A black trim strip is wanted for the back of a toy quadcopter's grey canopy, to give it contrast and a pointed tail. It carries no load beyond knocks in a 1 m fall.

With x forward from the aircraft's centre and z up from the floor, the canopy has a recess 1 mm deep along its crown, from x 19 back to its stern at x −18.7. The recess is 4.2 mm wide in front and about 12 mm near the stern. The crown runs from z 25 in front through 27.5 at the centre to 26.6 at the stern. Two 1.7 mm sockets at x −2 and 6 go down to z 24.2. The canopy is ABS and is sprayed before the strip goes on, with the two sockets masked from the paint.

Behind the stern the strip may overhang to x −35, but must stay above z 20 because battery leads pass below. Propellers sweep above z 29. Quantity: 100,000 yearly.

Making the strip a separate piece gives a clean edge between black and grey without masking a pattern. It is moulded in black ABS, which can be solvent-cemented to the ABS canopy.

The plate is 1 mm thick and follows the crown, so it lies flush in its recess with 0.1 mm of play at the sides. Two 1.5 mm pegs locate it and give the cement its hold out of sight.

The tail runs on to a point at x −31.3. It is a hollow skirt with walls of about 1 mm, and it stops at z 20.2, above the leads.

For looks, three chevron slots 1.9 mm wide cross the rear half. Ahead of them the face steps up by 0.15 mm and carries five raised diamonds. These stay below z 29, clear of the propellers.

The plate is also cemented to the recess's floor behind the rearmost slot. The pegs alone would hold the tail too weakly for knocks in a fall: each slot leaves only a strip 0.7 to 1 mm wide and 1 mm thick at either side, and both pegs lie ahead of the slots. A lift of about 0.6 N at the tip, 25 mm behind the foremost slot's strips, would bring them to the yield of ABS, near 45 MPa. Cemented there, the tail hangs on the plate's full 11 mm width and takes about 6 N.

The canopy's designer is asked to have that floor masked from the paint as well, from the stern to 0.3 mm short of the slot, so that no bare ABS shows through it. This leaves the cement a band 1.1 to 3 mm long.

CAD program (CadQuery, mm):

```python
"""Spine."""

import cadquery as cq

WALL = 1.0
PLAY = 0.1  # on each side of a moulded fit
TAIL_SILL = 20.2
SPINE_EDGE = [(-18.7, 5.5), (-12.7, 5.9), (-4.7, 5.9), (0.6, 5.4), (8.6, 4.4), (14, 3.3), (19, 2.0)]
SPINE_T, SPINE_TIP, SPINE_STEP_X, SPINE_STEP = 1.0, -31.3, -3.7, 0.3
SPINE_LINE = [(-33, 25.9), (-24, 26.2), (-15, 26.8), (-7, 27.3), (0, 27.5), (8, 27.2), (14, 26.4), (20, 24.8)]
CHEVRONS, CHEVRON_W = (-16.3, -12.2, -8.1), 1.9
CHEVRON = [(0, 0), (1.9, 3.0), (0.9, 5.0)]  # left half, from its point
DIAMONDS, DIAMOND_L, DIAMOND_W, DIAMOND_H = [(0.2, 0), (0.2, 3.5), (0.2, -3.5), (7.7, 0), (14.3, 0)], 5.0, 2.1, 0.4
DIMPLE_X, DIMPLE_D = 4.2, 1.4
SPINE_PEGS, SPINE_PEG_D, SPINE_PEG_Z = (-2.0, 6.0), 1.5, 24.2


def other_side(points):
    """The same run on the other side of the first axis, backward."""
    return [(a, -b) for a, b in reversed(points)]


def round_body(profile, x=0):
    """A round body about the upright through x, from its half section."""
    return (
        cq.Workplane("XZ", origin=(x, 0, 0))
        .polyline([(0, profile[0][1]), *profile, (0, profile[-1][1])])
        .close()
        .revolve(360, (0, 0, 0), (0, 1, 0))
    )


def above_spine(drop, top=32):
    """What lies above the spine's face when that is lowered so far."""
    line = [(x, z - drop) for x, z in SPINE_LINE]
    return (
        cq.Workplane("XZ")
        .moveTo(*line[0])
        .spline(line[1:], includeCurrent=True)
        .lineTo(line[-1][0], top)
        .lineTo(line[0][0], top)
        .close()
        .extrude(10, both=True)
    )


def spine_z(x):
    line = cq.Edge.makeSpline([cq.Vector(a, 0, z) for a, z in SPINE_LINE])
    return min((line.positionAt(k / 500) for k in range(501)), key=lambda p: abs(p.x - x)).z


def tail_plan(z, less=0.0):
    """The spine's pointed tail."""
    (x, y), tip = SPINE_EDGE[0], SPINE_TIP + 1.6 * less
    x, y = x - PLAY - 0.2 - min(less, WALL) * (less > 0.5), y - 0.1 - 1.45 * less
    nib = 0.75 - 0.45 * less
    return (
        cq.Workplane("XY", origin=(0, 0, z))
        .moveTo(x, y)
        .lineTo(tip + nib * 0.7, nib)
        .threePointArc((tip, 0), (tip + nib * 0.7, -nib))
        .lineTo(x, -y)
        .close()
        .val()
    )


def tail_body(bottom, top):
    return cq.Workplane(obj=cq.Solid.makeLoft([bottom, top], True))


# The plate, and the tail with its skirt
edge = SPINE_EDGE
tail = (SPINE_EDGE[0][0] - 1, SPINE_EDGE[0][1] - 0.7)
spine = (
    cq.Workplane("XY", origin=(0, 0, 20))
    .moveTo(*tail)
    .lineTo(*edge[0])
    .spline(edge[1:], includeCurrent=True)
    .lineTo(edge[-1][0], -edge[-1][1])
    .spline(other_side(edge)[1:], includeCurrent=True)
    .lineTo(tail[0], -tail[1])
    .close()
    .extrude(11)
    .intersect(above_spine(SPINE_T))
    .union(tail_body(tail_plan(TAIL_SILL), tail_plan(28, 0.1)))
    .cut(above_spine(0))
)
hollow = tail_body(tail_plan(TAIL_SILL - 1, WALL), tail_plan(28, WALL + 0.12)).cut(above_spine(SPINE_T))
spine = spine.cut(hollow)

# Ahead of the louvres the face steps up
front = [(SPINE_STEP_X - 0.9, 5.75)] + [(x, y - 0.1) for x, y in edge[3:-1]] + [(edge[-1][0] - 0.1, edge[-1][1] - 0.1)]
step = (
    cq.Workplane("XY", origin=(0, 0, 20))
    .moveTo(*front[0])
    .spline(front[1:], includeCurrent=True)
    .lineTo(front[-1][0], -front[-1][1])
    .spline(other_side(front)[1:], includeCurrent=True)
    .threePointArc((SPINE_STEP_X, 0), front[0])
    .close()
    .extrude(11)
    .intersect(above_spine(SPINE_T / 2))
    .cut(above_spine(-SPINE_STEP / 2))
)
spine = spine.union(step)

# Behind the rearmost slot the plate is cemented to the canopy, so that the tail doesn't hang on the strips beside the slots
for x in CHEVRONS:
    line = other_side(CHEVRON[1:]) + CHEVRON
    slot = [(x + a - CHEVRON_W / 2, b) for a, b in line] + [(x + a + CHEVRON_W / 2, b) for a, b in reversed(line)]
    spine = spine.cut(cq.Workplane("XY", origin=(0, 0, 24)).polyline(slot).close().extrude(5))

for x, y in DIAMONDS:
    slope = (spine_z(x + 1) - spine_z(x - 1)) / 2
    base = cq.Plane(origin=(x, y, spine_z(x)), xDir=(1, 0, slope), normal=(-slope, 0, 1))
    corners = [(DIAMOND_L * 0.65, 0), (0, DIAMOND_W * 0.65), (-DIAMOND_L * 0.65, 0), (0, -DIAMOND_W * 0.65)]
    diamond = (
        cq.Workplane(base)
        .polyline(corners)
        .close()
        .workplane(offset=SPINE_STEP / 2 + DIAMOND_H)
        .polyline([(a / 20, b / 20) for a, b in corners])
        .close()
        .loft(ruled=True)
    )
    spine = spine.union(diamond)

spine = spine.cut(
    round_body([(DIMPLE_D / 2 - 0.2, spine_z(DIMPLE_X) - 0.05), (DIMPLE_D / 2 + 0.1, spine_z(DIMPLE_X) + 0.4)], DIMPLE_X)
)
for x in SPINE_PEGS:
    r = SPINE_PEG_D / 2
    spine = spine.union(
        round_body([(r - 0.3, SPINE_PEG_Z), (r, SPINE_PEG_Z + 0.3), (r, spine_z(x) - SPINE_T / 2)], x)
    )

result = spine
```
